On each side of a robot's leg, the thigh turns about the same axis as an actuator's trunnion. One part must carry both. Distances are from the leg's middle plane, in mm.

- Bracket plate: from 32 to 42, with a 20 bore and an outer recess 30.5 across, 1.5 deep.
- Inside: a flanged trunnion bush, 12 outside, from 31 to 38, pressed in; up to 1.75 kN.
- Outside: a drawn-cup needle bearing 20 x 26 x 10 in the thigh, from 43 to 53, with no inner ring; up to 1.3 kN.
- A thrust washer, 20.2 x 30 x 1, runs between this part and the thigh's face at 43.
- The trunnion screw's head begins at 52.9.
- Small swinging movements, indoors. Sixteen a year.

The needles have no inner ring, so they roll on this part directly. That calls for a hard, ground surface: 100Cr6, turned with stock to spare, hardened to 60 HRC, ground inside and out, and blackened.

It is a sleeve with a 12 mm bore for the trunnion's bush and a 4 mm wall. The inner end is 20.04 mm across and is pressed into the plate. The outer end is a 19.97 mm journal, which gives the needles running clearance.

Between them a 30 mm flange, 1.35 mm thick, sits in the plate's recess. It sets how far the sleeve goes in and gives the washer a hard face. With the 1 mm washer it leaves 0.15 mm of play to the thigh. The journal ends at 52.7 mm, so the screw's head clears it by 0.2 mm and clamps nothing.

Two corners are cut back, both turned before hardening. The bush is rounded under its flange, by up to 1 mm, and on a square edge the flange would stand off the sleeve's end: the bore's inner edge has a chamfer of 1.2 mm x 45°. And no grinding wheel leaves a sharp corner between journal and flange. The washer clears the journal by only 0.115 mm a side and would ride up on a larger radius, so a round relief goes 0.3 mm deep into both journal and flange, and 0.5 mm along each. In the journal alone, it would leave the wheel's radius on the flange, under the washer. It ends at 42.35 mm, so half the washer's thickness still rides on the journal, which keeps its rim off the wall of the plate's recess. On the flange's other side the wheel's radius lies in the 0.5 mm lead-in of the plate's bore.

The model, in CadQuery:

```python
"""Pivot sleeve."""

import math
import cadquery as cq

PRESS = 0.04
LEAD_IN = 0.5
CHEEK_IN = 32
CHEEK_T = 10
CHEEK_OUT = CHEEK_IN + CHEEK_T
TRUNNION_BUSH = (10, 12, 7, 18)  # bore, outside, length, flange
SLEEVE_D, SLEEVE_FLANGE, SLEEVE_SINK, SLEEVE_END = 20, 30, (30.5, 1.5), 52.7
THRUST_WASHER, THIGH_PLAY = 1, 0.15  # on each side
THIGH_BEARING = (20, 26, 10)  # HK2010
THIGH_IN = 43
BUSH_CHAMFER = 1.2  # clears the rounded root of the bush's flange
RELIEF = (0.5, 0.3)  # for the grinding wheel, along and into both journal and flange


def shaft_end(d, z, way):
    """The chamfered end of a round, for a profile that runs toward +z: way is -1 at its start and 1 at its end."""
    return [(d / 2 - LEAD_IN, z), (d / 2, z - way * LEAD_IN)][::-way]


JOURNAL_D = THIGH_BEARING[0] - 0.03
FLANGE_Z = (CHEEK_OUT - SLEEVE_SINK[1], THIGH_IN - THIGH_PLAY - THRUST_WASHER)


def make_pivot_sleeve():
    """Pressed into the cheek: the thigh turns on it, and the knee actuator's trunnion in it."""
    bore_r, press_r, journal_r = TRUNNION_BUSH[1] / 2, (SLEEVE_D + PRESS) / 2, JOURNAL_D / 2

    # the relief is an arc about the corner of journal and flange, with a tangent run out to each
    length, depth = RELIEF
    near = depth**2 / length
    far = depth * math.sqrt(1 - (depth / length) ** 2)
    middle = depth * math.sqrt(0.5)

    return (
        cq.Workplane("XZ")
        .polyline([
            (bore_r, CHEEK_IN + BUSH_CHAMFER),
            (bore_r + BUSH_CHAMFER, CHEEK_IN),
            *shaft_end(SLEEVE_D + PRESS, CHEEK_IN, -1),
            (press_r, FLANGE_Z[0]),
            *[(SLEEVE_FLANGE / 2, z) for z in FLANGE_Z],
            (journal_r + length, FLANGE_Z[1]),
            (journal_r + near, FLANGE_Z[1] - far),
        ])
        .threePointArc(
            (journal_r - middle, FLANGE_Z[1] - middle),
            (journal_r - far, FLANGE_Z[1] + near),
        )
        .polyline([
            (journal_r, FLANGE_Z[1] + length),
            *shaft_end(JOURNAL_D, SLEEVE_END, 1),
            (bore_r, SLEEVE_END),
        ], includeCurrent=True)
        .close()
        .revolve(360, (0, 0, 0), (0, 1, 0))
    )


result = make_pivot_sleeve()
```
